A mini servo is closed from below by this cover, which also supports one end of the circuit board. Heights are from the servo's underside, y from its middle towards the lead.

- Match a case of 15 x 33.6 mm with 1 mm corners; the seam is at z 1.2.
- Locate in the case's round-ended room, 13.4 x 31.2 mm, inside a 0.5 mm cord seal.
- Board: 30.4 x 12.6 mm, underside at z 2.1, with components hanging 1.2 mm below it over a 0.1 mm film. A grommet presses it down beyond y 11; elsewhere it hangs from the motor and must not be touched.
- Four M1.6 screws on 11.6 x 30.2 mm, heads 3 mm across and 0.5 high, must not stand below the underside. Each has a sealing ring of 1.5 mm bore and 0.4 cord.
- Dust and wet grass.
- 3,000 a year.

With the seam only 1.2 mm up, every level counts. I mill the cover from 6061-T6: one piece then holds a thin floor, a lip and screw seats without a mould.

A tray cut down to z 0.6 leaves a 0.6 mm floor and, over the film, 1.4 mm for the components. The lip round it is 0.68 mm thick and fits the room with 0.02 mm of play a side. It rises to z 2.1 beyond y 11, where the board rests, and stops 0.15 mm lower elsewhere, so that it does not strain the board against the motor.

The corners are relieved by 0.5 mm, which brings the screw heads flush with the underside. The relief runs out to the edges, so a plain end mill cuts it. Each ring sits in a seat 0.33 mm deep, which squeezes its 0.4 mm cord by about 18%.

CAD program (build123d, mm):

```python
"""Bottom cover."""

from build123d import *

WIDTH = 15
LENGTH = 33.6
CORNER_R = 1
COVER_Z = 1.2
RELIEF_Z, RELIEF_R = 0.5, 1.6
ROOM_W = 13.4
ROOM_L = 31.2
LIP_PLAY = 0.02
SCREW_PITCH = (11.6, 30.2)
SCREW_HOLE = 1.8
SCREW_RING_SEAT = (2.5, 0.33)
LEAD_IN = 0.3
MOTOR_L = 12.8
MOTOR_Z = 16
WALL = 0.7
PAD_T = 0.3
BOARD_T = 0.8
BOARD_FLOAT = 0.15
TRAY_Z = 0.6
REST_Y = 11
BOARD_Z = MOTOR_Z - MOTOR_L - PAD_T - BOARD_T
SIZE = 60  # of cutting tools that reach past everything
UP = (Align.CENTER, Align.CENTER, Align.MIN)


def level(z):
    return Plane.XY.offset(z)


def case_plan(grow=0.0):
    with BuildSketch() as plan:
        RectangleRounded(WIDTH + 2 * grow, LENGTH + 2 * grow, CORNER_R + grow)
    return plan.sketch


def room_plan(grow=0.0):
    """The sealed room, which passes inside the four screws."""
    with BuildSketch() as plan:
        SlotOverall(ROOM_L + 2 * grow, ROOM_W + 2 * grow, rotation=90)
    return plan.sketch


def screw_places():
    return [(i * SCREW_PITCH[0] / 2, j * SCREW_PITCH[1] / 2) for i, j in ((-1, -1), (1, -1), (1, 1), (-1, 1))]


def bore(x, y, d, z0, z1, lead_in=0.0):
    """Cuts a round hole from its mouth at z0 to z1."""
    with Locations(Plane((x, y, z0), z_dir=(0, 0, z1 - z0))):
        Cylinder(d / 2, abs(z1 - z0), align=UP, mode=Mode.SUBTRACT)
        if lead_in:
            Cone(d / 2 + lead_in, d / 2, lead_in, align=UP, mode=Mode.SUBTRACT)


def block(plan, z0, z1):
    """A plan as a solid between two heights."""
    with BuildPart() as part:
        with BuildSketch(level(z0)):
            add(plan)
        extrude(amount=z1 - z0, dir=(0, 0, 1))
    return part.part


with BuildPart() as cover:
    add(block(case_plan(), 0, COVER_Z))
    with BuildSketch():
        with GridLocations(SCREW_PITCH[0] + 2 * RELIEF_R, SCREW_PITCH[1] + 2 * RELIEF_R, 2, 2):
            RectangleRounded(4 * RELIEF_R, 4 * RELIEF_R, RELIEF_R)
    extrude(amount=RELIEF_Z, mode=Mode.SUBTRACT)
    # Lip, which carries the board at the lead's end only, and the tray for its parts
    add(block(room_plan(-LIP_PLAY), COVER_Z, BOARD_Z))
    chamfer(cover.faces().sort_by(Axis.Z)[-1].edges(), LEAD_IN)
    with Locations((0, REST_Y - SIZE / 2, BOARD_Z - BOARD_FLOAT)):
        Box(SIZE, SIZE, BOARD_FLOAT, align=UP, mode=Mode.SUBTRACT)
    add(block(room_plan(-WALL), TRAY_Z, BOARD_Z), mode=Mode.SUBTRACT)
    for x, y in screw_places():
        bore(x, y, SCREW_HOLE, RELIEF_Z, COVER_Z)
        bore(x, y, SCREW_RING_SEAT[0], RELIEF_Z, RELIEF_Z + SCREW_RING_SEAT[1])

result = cover.part
```
